Design the cross member at the top front of a cabinet frame. It runs between two posts of 25 mm square 304 tube whose inner faces are 1014 mm apart, and it must stay within their 25 mm depth. Its top lies flush with the frame's top. A heavy lid comes down on two 2 mm pads stuck to that top, 287 mm either side of the middle, with up to 75 N on each. A 12 mm latch rod, turned by hand, passes through from front to rear 233 mm right of the middle and 13 mm below the top, and must not rub. We need 20 a year.

I cut 25 × 25 × 2 mm tube in 304 square to 1014 mm, so it drops between the posts and welds to their inner faces. The flat top takes the pads as it is.

The latch rod gets a 13 mm hole through the front and rear walls, which leaves 0.5 mm all round. Its centre lies 13 mm below the top, half a millimetre off the tube's mid-height, where bending stress is almost nil, so the hole costs little strength. Each pad stands 220 mm from its post: 75 N × 220 mm is 16.5 N·m. At the hole the section modulus is still about 1170 mm³, so the stress is 14 MPa.

A saw and one drilled hole make the part, and it is passivated once the frame is welded.

The model, in CadQuery:

```python
"""Front rail.

The origin is the tube's middle, 12.5 mm under its top; x runs to the rear and -y to the right.
BASE_H and LATCH_Z are heights above the cabinet's underside. The button hole passes the latch rod.
"""

import cadquery as cq

TUBE, TUBE_WALL, TUBE_CORNER = 25, 2, 3
BASE_H = 347
FRAME_HALF = 532
RAIL_Z = BASE_H - TUBE / 2
BUTTON_Y = -233
LATCH_Z = 334
LATCH_D = 12


def box_tube(length, width=TUBE, height=TUBE):
    bore = (
        cq.Workplane("XY")
        .box(width - 2 * TUBE_WALL, length, height - 2 * TUBE_WALL)
        .edges("|Y")
        .fillet(TUBE_CORNER - TUBE_WALL)
    )
    return (
        cq.Workplane("XY")
        .box(width, length, height)
        .edges("|Y")
        .fillet(TUBE_CORNER)
        .cut(bore)
    )


button_hole = (
    cq.Workplane("YZ", origin=(-TUBE / 2, BUTTON_Y, LATCH_Z - RAIL_Z))
    .circle((LATCH_D + 1) / 2)
    .extrude(TUBE)
)

result = box_tube(2 * (FRAME_HALF - TUBE)).cut(button_hole)
```
